It closes a servo motor's rear and houses the resolver and wiring. Datum: joint with the motor housing; mm rearward.

- Motor housing: 62 square, bore 54, four M3 screws at (±24.5, ±17.3), with their heads in the wiring room on copper sealing washers 5.5 across, O-ring 1.5 thick.
- Bearing: 22 across, from −5.8 to 1.2, sliding, with a 0.8 spring behind.
- Resolver: 36.8 across, from 6, its clamping rim at 14.2; turned to zero, then held by three M3 screws at radius 21.7.
- Three phase leads and one sensor cable pass forward, at radius 21.8: leads at 60, 90 and 120°, sensor at 0°.
- One M3 earth screw.
- Two receptacles on top, 34 above the axis, centred at 33.5 and 13 to each side: four M3 on a 19.8 square, 15 mm opening.
- A lid, screwed on with four M4 at (±25.5, ±25.5).
- At most 60 behind the joint. IP54, 100 °C, 2,000 a year.

This is a deep box with bosses, a web and a thick roof, slow to mill from solid. At 2,000 a year a die pays, so it is cast in A380, with draft of 0.6° outside, 1° inside and 3° on bosses. Walls are 2.5 to 2.9 mm, apart from shallow grooves in the sides.

Only fits, joint faces and holes are machined. Spigot, bearing seat and resolver seat are turned, so the resolver runs true to the shaft. The spigot carries the O-ring groove. The four M3 screws pass outside that ring into the wiring room, so the copper washers under their heads must keep water out there. The bearing seat has 0.02 mm of play, so the outer ring can slide.

Three lugs centre the resolver and end at 14, 0.2 mm below its rim, so washers under the screws clamp it. A 4 mm web separates motor and wiring, with four 3.4 mm lead holes.

The receptacles' pad is milled flat. Its threads are blind, so water can't follow them; the inner ones lie over a rib, the outer ones over the lid screws' corner bosses. The housing ends 54.2 mm behind the joint.

CAD program (CadQuery, mm):

```python
"""Rear housing."""

import math
import cadquery as cq

slip = 0.02  # play of the bearing's outer ring in its seat
play = 0.04  # play of a turned spigot
rear_len = 54.2
clearance = {3: 3.4, 4: 4.5, 5: 5.5, 6: 6.6}
tap_drill = {3: 2.5, 4: 3.3, 5: 4.2}
cord_groove = 2
cord_depth = 1.2


def polar(r, angle):
    return (r * math.cos(math.radians(angle)), r * math.sin(math.radians(angle)))


def circle_of(count, r, start=0):
    return [polar(r, start + 360 * k / count) for k in range(count)]


def four(x, y):
    return [(x, y), (-x, y), (-x, -y), (x, -y)]


frame_side, frame_corner_d = 62, 82
stator_d = 54
motor_spigot = 5
rear_ports = four(24.5, 17.3)
rear_bearing = (8, 22, 7)
rear_draft, core_draft, boss_draft, cast_r = 0.6, 1, 3, 0.5
rear_room, rear_room_r, rear_web = 57, 2, 4
flute_y, flute_w, flute_depth = 13.5, 3, 0.8
pad_w, pad_y, pad_z = 52, 34, 19
rear_spigot_bore, rear_boss_d, rear_boss_z, rear_floor, rear_web_bore = 49, 29, -6.5, 2, 16.5
rear_cord = (stator_d - 2 * cord_depth, -1.4 - cord_groove, -1.4)
seat_d, seat_chamfer = rear_bearing[1] + slip, 0.4
rear_seat = [
    (seat_d + 2 * seat_chamfer, rear_boss_z),
    (seat_d, rear_boss_z + seat_chamfer),
    (seat_d, rear_floor),
    (rear_web_bore, rear_floor),
    (rear_web_bore, rear_web),
]
resolver_d = 36.8
resolver_z = 6
lug_d, lug_z, lugs = 8, resolver_z + 8, circle_of(3, 21.7, 30)
resolver_seat = [(resolver_d + play, resolver_z), (resolver_d + play, lug_z - 0.3), (resolver_d + play + 0.6, lug_z)]
earth_at, earth_d, earth_z = (-22, -2), 6.5, 9
lead_r, lead_angles, sensor_angle, lead_hole = 21.8, (60, 90, 120), 0, 3.4
lead_holes = [polar(lead_r, a) for a in (*lead_angles, sensor_angle)]
lid_screws, lid_boss_d, lid_thread = four(25.5, 25.5), 7, 9
socket_y = 13
socket_z = 33.5
socket_hole = 15
socket_pitch = 19.8
socket_screws = four(socket_pitch / 2, socket_pitch / 2)
socket_thread, socket_drill, roof_rib = 5, 5.8, (12, 1.5)  # blind threads, the inner ones over a rib


def turned(line):
    """A piece turned about Z, from its closed half section as (diameter, z)."""
    return (
        cq.Workplane("XZ")
        .polyline([(d / 2, z) for d, z in line])
        .close()
        .revolve(360, (0, 0, 0), (0, 1, 0))
    )


def bore(line):
    """A turned piece that is solid to the axis."""
    return turned([(0, line[0][1]), *line, (0, line[-1][1])])


def tapped_hole(size, depth, full=0):
    """A blind hole down from z = 0, with its drill point and thread."""
    d = tap_drill[size]
    full = full or depth + size / 2
    tip = full + d / 2 * math.tan(math.radians(20))
    return turned([(0, 0), (size, 0), (size, -depth), (d, -depth), (d, -full), (0, -tip)]).val()


def lean(length, angle):
    return length * math.tan(math.radians(angle))


def rear_outline(z):
    """The rear housing's outside at z: it is widest at the lid."""
    less = lean(rear_len - z, rear_draft)
    x, y = flute_depth + less / 4, flute_w / 2 + less
    return (
        cq.Sketch()
        .rect(frame_side - 2 * less, frame_side - 2 * less)
        .circle(frame_corner_d / 2 - less, mode="i")
        .push(four(frame_side / 2 - less, flute_y))
        .polygon([(x, 0), (0, y), (-x, 0), (0, -y), (x, 0)], mode="s")
        .reset()
        .moved(cq.Location((0, 0, z)))
    )


def rear_hollow(z):
    """The rear housing's room at z, with the lid screws' bosses in its corners and a rib under its roof."""
    less = lean(rear_len - z, core_draft)
    boss = 2 * (lid_boss_d + less)
    w, h = roof_rib
    rib = [(-w / 2, -h), (w / 2, -h), (w / 2 + 4 * h, h), (-w / 2 - 4 * h, h), (-w / 2, -h)]
    return (
        cq.Sketch()
        .rect(rear_room - 2 * less, rear_room - 2 * less)
        .push(four(lid_screws[0][0] + lid_boss_d / 2, lid_screws[0][1] + lid_boss_d / 2))
        .rect(boss, boss, mode="s")
        .reset()
        .vertices("not (>X or <X or >Y or <Y)")
        .fillet(lid_boss_d / 2 + less)
        .reset()
        .push([(0, rear_room / 2 - less)])
        .polygon(rib, mode="s")
        .reset()
        .vertices(">X or <X or >Y or <Y")
        .fillet(rear_room_r - less)
        .reset()
        .moved(cq.Location((0, 0, z)))
    )


def rear_casting():
    """The rear housing's body."""
    body = cq.Workplane().placeSketch(rear_outline(0), rear_outline(rear_len)).loft(ruled=True)
    pad_h = 2 * (pad_y - frame_side / 2)
    pad = (  # the connectors' pad
        cq.Workplane("XY", origin=(0, frame_side / 2, pad_z))
        .rect(pad_w - 2 * lean(rear_len - pad_z, rear_draft), pad_h)
        .workplane(offset=rear_len - pad_z)
        .rect(pad_w, pad_h)
        .loft(ruled=True)
    )
    room = cq.Workplane().placeSketch(rear_hollow(rear_web), rear_hollow(rear_len)).loft(ruled=True)
    spigot = (
        cq.Workplane("XY", origin=(0, 0, -motor_spigot))
        .circle((stator_d - play) / 2)
        .extrude(motor_spigot)
        .faces("<Z")
        .chamfer(0.5)
    )
    boss = cq.Workplane("XY", origin=(0, 0, rear_boss_z)).circle((rear_spigot_bore - 4) / 2).extrude(-rear_boss_z)

    # the cast hollow round the bearing's boss, with draft and a rounded floor
    mouth = rear_boss_z - 1
    draft = 2 * lean(-mouth, boss_draft)
    ring = (
        turned([
            (rear_boss_d, mouth),
            (rear_spigot_bore + 1, mouth),
            (rear_spigot_bore + 1 - draft, 0),
            (rear_boss_d + draft, 0),
        ])
        .faces(">Z")
        .edges()
        .fillet(1)
    )
    body = body.union(pad).cut(room).union(spigot).union(boss).cut(ring)

    for places, d, top in ((lugs, lug_d, lug_z), ([earth_at], earth_d, earth_z)):
        cone = cq.Solid.makeCone(d / 2 + lean(top - rear_web, boss_draft), d / 2, top - rear_web)
        body = body.union(
            cq.Workplane("XY", origin=(0, 0, rear_web))
            .pushPoints(places)
            .eachpoint(lambda loc: cone.moved(loc), True)
        )
    floor_edges = cq.selectors.BoxSelector(
        (-frame_side, -frame_side, rear_web - 0.05), (frame_side, frame_side, rear_web + 0.05), boundingbox=True
    )
    return body.edges(floor_edges).fillet(cast_r)


cord = (
    cq.Workplane("XY", origin=(0, 0, rear_cord[1]))
    .circle((stator_d + 1) / 2)
    .circle(rear_cord[0] / 2)
    .extrude(rear_cord[2] - rear_cord[1])
)
lid_hole = tapped_hole(4, lid_thread)
socket_screw_hole = tapped_hole(3, socket_thread, socket_drill)

housing = (
    rear_casting()
    .cut(bore(rear_seat))
    .cut(cord)
    .cut(bore(resolver_seat))
    .cut(cq.Workplane().pushPoints(rear_ports).circle(clearance[3] / 2).extrude(rear_web))
    .cut(cq.Workplane().pushPoints(lead_holes).circle(lead_hole / 2).extrude(rear_web))
    .cut(cq.Workplane().pushPoints([*lugs, earth_at]).circle(3 / 2).extrude(lug_z))
    .cut(
        cq.Workplane("XY", origin=(0, 0, rear_len))
        .pushPoints(lid_screws)
        .eachpoint(lambda loc: lid_hole.moved(loc), True)
    )
)
for y in (socket_y, -socket_y):
    socket = cq.Workplane("ZX", origin=(y, pad_y, socket_z))
    housing = housing.cut(socket.circle(socket_hole / 2).extrude(-8))
    housing = housing.cut(
        socket.pushPoints(socket_screws).eachpoint(lambda loc: socket_screw_hole.moved(loc), True)
    )

result = housing
```
